In a hand-lifted laboratory column, a lever swings this disc 30° each way about an upright pivot, and the disc winds in one 2 mm wire rope while it pays out another. From the pivot, an 8 mm shoulder 12 mm long, and from the fixed bearing rings above (19 and 90 mm radius), both ropes run at 148 mm radius and 5 mm down; seen from above, anticlockwise from the right, they leave at 90° and 191° while the lever points to 270° at mid-swing, and each, with its 6 mm stop sleeve, drops in from above. The lever, a channel 30 mm wide inside, hinges on an 8 mm pin 25 mm behind the pivot and 12 mm down, with a spring of 9 mm bore at 85 mm; a rope may pull 87 N, fixed bosses stand outside 158 mm radius, and 3,000 are needed yearly.

Rope rim, hinge and spring seat come in one moulding of PA6 with 30% glass, which is stiff enough for 87 N and needs only the hinge hole drilled.

It is a sector, not a full disc. The rope lugs sit at 47.5° and 223°, so at the ends of the swing 12.5° and 2.4° of rim still lie between each lug's middle and the point where its rope leaves. Nothing beyond the lugs would carry rope.

The rim has a ledge below the ropes and none above, and the lugs are forked upward, so a rope with its sleeve already swaged drops straight in. The lugs narrow upward, for the upper half of the mould. Carried on inward under the web, they would widen downward by 6 x tan 1° = 0.1 mm a side, and would catch the lower half. So below the web each lug ends inside the rim's 3 mm wall, and its inner end narrows downward by 1°.

The web is 3 mm, with 2 mm ribs below; its flat top runs on the bearing rings. Two hinge lugs, 29.4 mm over their outsides, fit in the lever. They pass a rope's 87 x 0.148 = 12.9 N·m on to the lever.

The model, in CadQuery:

```python
"""Lift disc, about its pivot, with the lever toward -Y; z = 0 lies 36 mm below the bearing rings."""

from math import cos, degrees, radians, sin, tan
import cadquery as cq


def polar(r, angle, about=(0, 0)):
    return about[0] + r * cos(radians(angle)), about[1] + r * sin(radians(angle))


def slope(length, angle):
    return length * tan(radians(angle))


WALL = 3
STROKE = 155
SWING = (-24, 36)
LIFT_RATE = STROKE / (SWING[1] - SWING[0])
DRUM_R = degrees(LIFT_RATE)
ROPE_D = 2
ROPE_Z = 31
DISC_TOP = 36
DISC_HUB = 12
HINGE_D = 8
HINGE_Y = 25
HINGE_Z = 24
SPRING_Y = 85


def prism(x0, x1, y0, y1, z0, z1, taper, angle=0):
    """A rectangular block from z0, narrowing by its draft toward z1, turned about the disc's axis."""
    inset = 2 * slope(abs(z1 - z0), taper)
    return (
        cq.Workplane("XY", origin=((x0 + x1) / 2, (y0 + y1) / 2, z0))
        .rect(x1 - x0, y1 - y0)
        .workplane(offset=z1 - z0)
        .rect(x1 - x0 - inset, y1 - y0 - inset)
        .loft(ruled=True)
        .rotate((0, 0, 0), (0, 0, 1), angle)
    )


def post(x, y, d, z0, z1, taper):
    """A round boss of diameter d at z0, narrowing by its draft toward z1."""
    h = abs(z1 - z0)
    way = cq.Vector(0, 0, 1 if z1 > z0 else -1)
    return cq.Workplane(obj=cq.Solid.makeCone(d / 2, d / 2 - slope(h, taper), h, cq.Vector(x, y, z0), way))


DISC_RIM, DISC_LIP, LUG_ANGLES, LUG_T = DRUM_R - ROPE_D / 2, 27, (47.5, 223), 4.4


def disc_moulding():
    rim, web = DISC_RIM, DISC_TOP - WALL
    start, end = LUG_ANGLES
    disc = (
        cq.Workplane("XY", origin=(0, 0, web))
        .moveTo(*polar(rim, start))
        .threePointArc(polar(rim, (start + end) / 2), polar(rim, end))
        .lineTo(*polar(26, 303))
        .threePointArc(polar(26, 315), polar(26, 327))
        .close()
        .extrude(WALL, taper=1)
    )
    section = [(rim - 3, web), (rim, web), (rim + 0.1, 29.5), (rim + 3.5, 29.5), (rim + 3.6, DISC_LIP), (rim - 2.8, DISC_LIP)]
    disc = disc.union(
        cq.Workplane("XZ")
        .polyline(section)
        .close()
        .revolve(end - start, (0, 0, 0), (0, 1, 0))
        .rotate((0, 0, 0), (0, 0, 1), start)
    )
    for angle in (140, 190):  # ribs
        disc = disc.union(prism(32, rim - 2, -1, 1, web, DISC_LIP, 1, angle))
    disc = disc.union(post(0, 0, 15, web, DISC_TOP - DISC_HUB + 0.1, 1))
    for x in (-12.7, 12.7):  # hinge lugs, running out as ribs
        disc = disc.union(prism(x - 2, x + 2, HINGE_Y - 12, HINGE_Y + 12, web, HINGE_Z - 9, 0.6))
        disc = disc.union(prism(x - 1, x + 1, -18, rim - 2, web, DISC_LIP, 1))
    disc = disc.union(post(0, SPRING_Y, 8.4, web, web - 14, 1))  # spring guide
    disc = disc.cut(post(0, SPRING_Y, 4, DISC_TOP, web - 12, 1))
    disc = disc.cut(cq.Workplane("XY", origin=(0, 0, DISC_TOP - DISC_HUB)).circle(8.1 / 2).extrude(DISC_HUB))
    for angle in LUG_ANGLES:  # each rope drops into a forked lug, and its stop sleeve bears on it
        lug = (
            cq.Workplane("XY", origin=(rim + 1, 0, DISC_LIP))
            .rect(12, LUG_T)
            .extrude(DISC_TOP - DISC_LIP, taper=1)
            .rotate((0, 0, 0), (0, 0, 1), angle)
        )
        lug = lug.cut(prism(rim - 8, rim - 2.5, -LUG_T, LUG_T, DISC_LIP, web, 1, angle))  # below the web, it ends in the rim's wall
        disc = disc.union(lug)
        disc = disc.cut(prism(rim + 0.3, rim + 2.6, -LUG_T, LUG_T, ROPE_Z - 1.2, DISC_TOP, -1, angle))
    return disc


hinge_bore = cq.Workplane("YZ", origin=(-16, HINGE_Y, HINGE_Z)).circle((HINGE_D + 0.1) / 2).extrude(32)

result = disc_moulding().cut(hinge_bore)
```
